This part closes a drone's hull from above and leaves a battery opening under a removable dome. Datum: the point where six arm axes meet, heights upward.

Below, it meets the lower shell edge to edge at 12.5 mm, radius 192 mm; strips 12 mm high, bonded inside both shells, lap this seam from arm to arm. Six arms leave every 60°, the first 30° from the nose, rising 2.5°; each ends in a socket band 44.8 mm across, 338 to 359 mm out, with M2.5 screws at 343 mm. Above, the dome's edge stands at 54.8 mm, radius 174 mm, on a 4 mm sponge cord of 336 mm bore. A 322 mm battery tray must lift out.

Latches sit front and rear at 32 mm, each on two rivets 12 mm apart; a 12 mm data socket at 28 mm, 60° right of the nose. On arms, 258 mm out, sit an antenna (right) and a lamp (right rear). An inner frame takes the arm loads. Expect rain. Yearly need: 60.

Two things shape this shell: the tray must come out, and rain must not get in. The inner frame takes the arm loads, so 1.4 mm PC-ABS, thermoformed, routed, drilled and painted, is enough.

The skin curves in from radius 192 mm at the seam to 175 mm at height 54 mm, flush with the dome. There a ledge about 5 mm wide carries the sponge cord, and a coaming rises 8 mm behind it. Water that passes the dome's edge must cross the cord and then climb the coaming. The coaming leans inward by 34°, so the cord is squeezed against a slope and the shell still draws off its tool. Its opening is 325 mm, which passes the 322 mm tray.

The upper halves of the six stubs taper from 63 to 48 mm and leave 0.2 mm of glue round each socket band. Holes for rivets, data socket, lamp, antenna lead and stub screws are drilled after forming.

CAD program (CadQuery, mm):

```python
"""Upper shell. The holes are listed for the whole hull, with those for switch, landing gear and payload in the lower shell; only those above the seam are cut here."""

import math
import cadquery as cq

ARMS = range(6)
DIHEDRAL = 2.5
BEARINGS = [-30 - 60 * k for k in ARMS]
GLUE = 0.2  # glue line
CLEAR_M4 = 4.5
DIAGONALS = (45, 135, 225, 315)
SIDES = (1, -1)
WALL = 1.4
BELLY, PARTING, SEAM, CROWN = -38, 12.5, 54, 124
HULL = [(138, BELLY, 0), (164, -34, 20), (182, -21, 52), (192, PARTING, 90), (187, 35, 114), (175, SEAM, 128), (166, 65, 131)]
COAMING_R, COAMING_H, COAMING_LEAN = 169.7, 8, 34
STUB_ROOT, STUB_NECK, STUB_END, STUB_ROOT_D, STUB_D = 160, 320, 358, 63, 48
DRAIN_R, DRAIN_D = 50, 4
SWITCH_H, SWITCH_D, PORT_BEARING, PORT_H, PORT_D = -6, 16, -60, 28, 12
LATCH_BEARINGS = (180, 0)
LATCH_H = 32
BASE_RIVETS = [(0, -6), (0, 6)]
RIVET_HOLE = 3.1
LATCH_BED = 0.04  # the base is riveted tight on the skin, and is drawn this far into it
LAMP_ARM = 2
LAMP_S = 258
LAMP_TURN = -32
LED_D = 8
DECK_WINDOW = 60
MOUTH = 372
KEY_Z = -29
RADIAL_CLEAR = 2.9
LEG_X = 76
BRACKET_Y = 78
BRACKET_HOLES = (37, 14)
PAYLOAD_X, PAYLOAD_HOLE = 42, 9  # four M4 hard points, 84 x 156
CLAMP_S = 258
STUD_D = 8
GNSS_ARM, AERIAL_ARMS = 1, (3, 5)


def heading(degrees):
    return cq.Vector(math.cos(math.radians(degrees)), math.sin(math.radians(degrees)))


def outline(rows, wall=0.0):
    """Points and end tangents of the smooth curve through the rows, or of the one a wall's thickness inside it."""
    curve = cq.Edge.makeSpline([cq.Vector(r, z) for r, z, _ in rows], [heading(slope) for *_, slope in rows])
    points = []
    for k in range(17):
        at, way = curve.positionAt(k / 16), curve.tangentAt(k / 16)
        points.append(at + cq.Vector(-way.y, way.x) * wall)
    return points, [curve.tangentAt(0), curve.tangentAt(1)]


def turn(angle):
    return cq.Location((0, 0, 0), (0, 0, angle))


def tilt(angle):
    return cq.Location((0, 0, 0), (0, angle, 0))


def radial(angle, r, z):
    """A place on a cylinder, z pointing outward."""
    return turn(angle) * cq.Location((r, 0, z)) * tilt(90)


def on_skin(rows, bearing, height):
    """A place on hull or dome: z points outward, x up the slope."""
    curve = cq.Edge.makeSpline(*outline(rows))
    t = min((k / 200 for k in range(201)), key=lambda t: abs(curve.positionAt(t).y - height))
    at, way = curve.positionAt(t), curve.tangentAt(t)
    return turn(bearing) * cq.Location(cq.Plane((at.x, 0, at.y), (way.x, 0, way.y), (way.y, 0, -way.x)))


def corners(x, y, z=0.0):
    return [cq.Location((i * x / 2, j * y / 2, z)) for i in SIDES for j in SIDES]


def stub_radius(s):
    return (STUB_ROOT_D + (STUB_D - STUB_ROOT_D) * (s - STUB_ROOT) / (STUB_NECK - STUB_ROOT)) / 2


ALONG_ARM = tilt(90 - DIHEDRAL) * turn(180)  # z outward along the arm, x up
STUBS = [turn(bearing) * ALONG_ARM for bearing in BEARINGS]
STUB_SCREWS = [radial(a, STUB_D / 2, MOUTH + KEY_Z) for a in DIAGONALS]
DRAINS, SOUND_HOLE = [cq.Location((i * DRAIN_R, 0, BELLY)) for i in SIDES], cq.Location((DECK_WINDOW / 6, 0, BELLY))
HARD_POINTS = corners(2 * PAYLOAD_X, 2 * BRACKET_Y, BELLY)
BRACKET_SCREWS = [bracket * hole for bracket in corners(2 * LEG_X, 2 * BRACKET_Y, BELLY) for hole in corners(*BRACKET_HOLES)]
CLAMPS = [STUBS[k] * cq.Location((0, 0, CLAMP_S)) * turn(0 if k == GNSS_ARM else 180) for k in (GNSS_ARM, *AERIAL_ARMS)]
LEAD_HOLES = [clamp * radial(0, stub_radius(CLAMP_S), 0) for clamp in CLAMPS]
LAMP = STUBS[LAMP_ARM] * cq.Location((0, 0, LAMP_S)) * turn(LAMP_TURN)
LAMP_HOLE = LAMP * radial(0, stub_radius(LAMP_S), 0) * tilt(math.degrees(math.atan(stub_radius(1) - stub_radius(0))))
SWITCH, PORT = on_skin(HULL, 180, SWITCH_H) * tilt(-0.4), on_skin(HULL, PORT_BEARING, PORT_H)  # the switch settles so that its nut bears on four corners
LATCHES = [on_skin(HULL, bearing, LATCH_H) * cq.Location((0, 0, -LATCH_BED)) for bearing in LATCH_BEARINGS]
LATCH_HOLES = [latch * cq.Location((x, y, 0)) for latch in LATCHES for x, y in BASE_RIVETS]
HULL_HOLES = [*[(stub * screw, RADIAL_CLEAR) for stub in STUBS for screw in STUB_SCREWS], *[(hole, STUD_D + 0.2) for hole in LEAD_HOLES],
              *[(hole, RIVET_HOLE) for hole in LATCH_HOLES], (LAMP_HOLE, LED_D + 0.1), (SWITCH, SWITCH_D + 0.25), (PORT, PORT_D + 0.25),
              *[(hole, d) for holes, d in ((HARD_POINTS, PAYLOAD_HOLE), (BRACKET_SCREWS, CLEAR_M4), ([*DRAINS, SOUND_HOLE], DRAIN_D)) for hole in holes]]


def hull_body(wall=0.0, past=0.0):
    """The hull with its six stubs and the coaming, or the room a wall's thickness inside, which runs past the open ends."""
    lean, end = math.radians(COAMING_LEAN), STUB_END + 2 + past
    root_r, stub_r = STUB_ROOT_D / 2 - wall, STUB_D / 2 - wall
    stub = (
        cq.Workplane("XZ")
        .polyline([(0, STUB_ROOT), (root_r, STUB_ROOT), (stub_r, STUB_NECK), (stub_r, end), (0, end)])
        .close()
        .revolve(360, (0, 0, 0), (0, 1, 0))
    )
    points, tangents = outline(HULL, wall)
    hull = (
        cq.Workplane("XZ")
        .spline(points, tangents=tangents)
        .lineTo(0, points[-1].y)
        .lineTo(0, points[0].y)
        .close()
        .revolve(360, (0, 0, 0), (0, 1, 0))
    )
    for place in STUBS:
        hull = hull.union(cq.Workplane(obj=stub.val().moved(place)))
    hull = hull.faces("%CONE").edges("%BSPLINE").fillet(18 + wall)
    hull = hull.cut(
        cq.Workplane(origin=(0, 0, SEAM - wall)).box(3 * STUB_END, 3 * STUB_END, CROWN, centered=(True, True, False))
    )
    foot, height = COAMING_R + wall * (math.tan(lean) - 1 / math.cos(lean)), COAMING_H + wall + past
    coaming = cq.Solid.makeCone(foot, foot - height * math.tan(lean), height, cq.Vector(0, 0, SEAM - wall))
    return hull.union(cq.Workplane(obj=coaming))


# the stubs are trimmed upright
trim = (
    cq.Workplane(origin=(0, 0, PARTING))
    .polarArray(STUB_END + STUB_D / 2, BEARINGS[0], 360, len(ARMS))
    .box(STUB_D, 2 * STUB_D, 2 * STUB_D)
)
below = cq.Workplane(origin=(0, 0, PARTING + GLUE / 2 - CROWN)).box(
    3 * STUB_END, 3 * STUB_END, CROWN, centered=(True, True, False)
)
shell = hull_body().cut(hull_body(WALL, 2)).cut(trim).cut(below)

for place, d in HULL_HOLES:
    if place.toTuple()[0][2] > PARTING:
        bore = cq.Workplane(origin=(0, 0, -3 * WALL)).circle(d / 2).extrude(6 * WALL)
        shell = shell.cut(cq.Workplane(obj=bore.val().moved(place)))

result = shell
```
